This pivot joins a child's artificial forearm to its upper-arm cuff on the side next to the body, where no control cords pull, but where the elbow's end stop throws up to 180 N across it, many times a day. Taking the inner face of the forearm's ear as zero, it sits in a 5 mm bore through 4 mm of nylon, with a recess 6.4 mm across and 0.8 mm deep at the inner end; then come a 0.5 mm washer of 5.3 mm bore and the cuff's ear, from 4.7 to 10.9 mm, which turns through 120 degrees on a 4.1 mm hole. It enters from the inside, where it must lie flush beside the child's arm, an M3 screw with a 5.7 mm head closes it outside without clamping the ear, and 200 a year have to stand sweat.

The 4.1 mm hole sets the problem: the pivot is 4 mm thick there and still has to take an M3 thread, which leaves 0.5 mm of wall. With 180 N at the middle of the cuff's ear, 3.4 mm from where the thin part begins, the threaded section sees 612/4.3 = 142 MPa. That repeats daily, and aluminium tires near 100 MPa, so the post is turned from stainless 303, which also resists sweat, if less well than 304.

A 6 mm head, 0.8 mm thick, lies flush in the recess. The 5 mm seat is pressed through the forearm's ear to 4.0 mm, and a short 4.9 mm land to 4.4 mm centres the washer. The 4 mm nose is the bearing and ends at 11.4 mm, 0.5 mm beyond the cuff's ear. The screw therefore seats on steel while the ear turns, and its head still laps the hole by 0.8 mm a side. 

The 3.2 mm of nylon round the seat is too short for 180 N: acting 5.4 mm from the seat's middle, that load presses the bore's edge with 180/(5 × 3.2) + 6 × 972/(5 × 3.2²) = 125 MPa, and sintered nylon yields near 48 MPa. The post must not be made as drawn. No other post in this bore would do: even at the near edge of the cuff's ear, 2.3 mm from the seat's middle, the load would press with 180/(5 × 3.2) + 6 × 414/(5 × 3.2²) = 60 MPa. It needs a deeper boss, 10.8 mm instead of 4 mm, and a seat longer by the same 6.8 mm, which brings the pressure down to 23 MPa. The boss has to grow outward, away from the child's arm, and the washer and the cuff's ear, with its stop lug, move out with it. That ear would then begin at 11.5 mm, but the cuff's band, which carries it, reaches only 8.3 mm, so the band has to come out by 6.8 mm there too. All this brings the elbow 6.8 mm nearer the child's body. The lead engineer has to decide whether forearm, cuff and post are changed together in this way; until then the post keeps the brief's heights.

The model, in FreeCAD:

```python
"""Elbow post."""

import math
import FreeCAD as App
import Part
from FreeCAD import Vector

ear, out, d, head_d, z = 30.5, 37.4, 5, 6, 26.5
POST_HEAD_H, POST_PLAY, POST_NOSE_D, POST_FREE = 0.8, 0.5, 4, 0.1  # the nose is an M3 binding post's barrel; the screw's head laps its bore
POST_THREAD, POST_THREAD_DEPTH, POST_DRILL, POST_DRILL_DEPTH = 3, 7, 2.5, 8.2
WASHER_T = 0.5
LEAD_IN = 0.3


def post_outline():
    """Radius and height over its head's face: the head, the seat (its knurl is not drawn), the land that centres the washer, and the nose."""
    seat, nose, seat_end = d / 2, POST_NOSE_D / 2, ear - z
    running, step = seat - POST_FREE / 2, ear + WASHER_T - POST_FREE - z
    return [(head_d / 2, 0), (head_d / 2, POST_HEAD_H), (seat, POST_HEAD_H), (seat, seat_end - LEAD_IN), (running, seat_end),
            (running, step - POST_FREE), (running - POST_FREE, step), (nose, step), (nose, end - POST_FREE), (nose - POST_FREE, end)]


end, core = out + POST_PLAY - z, POST_DRILL / 2
floor = end - POST_DRILL_DEPTH
outline = [(0, 0), *post_outline(), (POST_THREAD / 2, end), (POST_THREAD / 2, end - POST_THREAD_DEPTH), (core, end - POST_THREAD_DEPTH),
           (core, floor), (0, floor - core / math.tan(math.radians(59)))]
points = [Vector(r, 0, h) for r, h in outline]
profile = Part.Face(Part.makePolygon(points + points[:1]))

result = profile.revolve(Vector(0, 0, 0), Vector(0, 0, 1), 360)
Part.show(result)
```
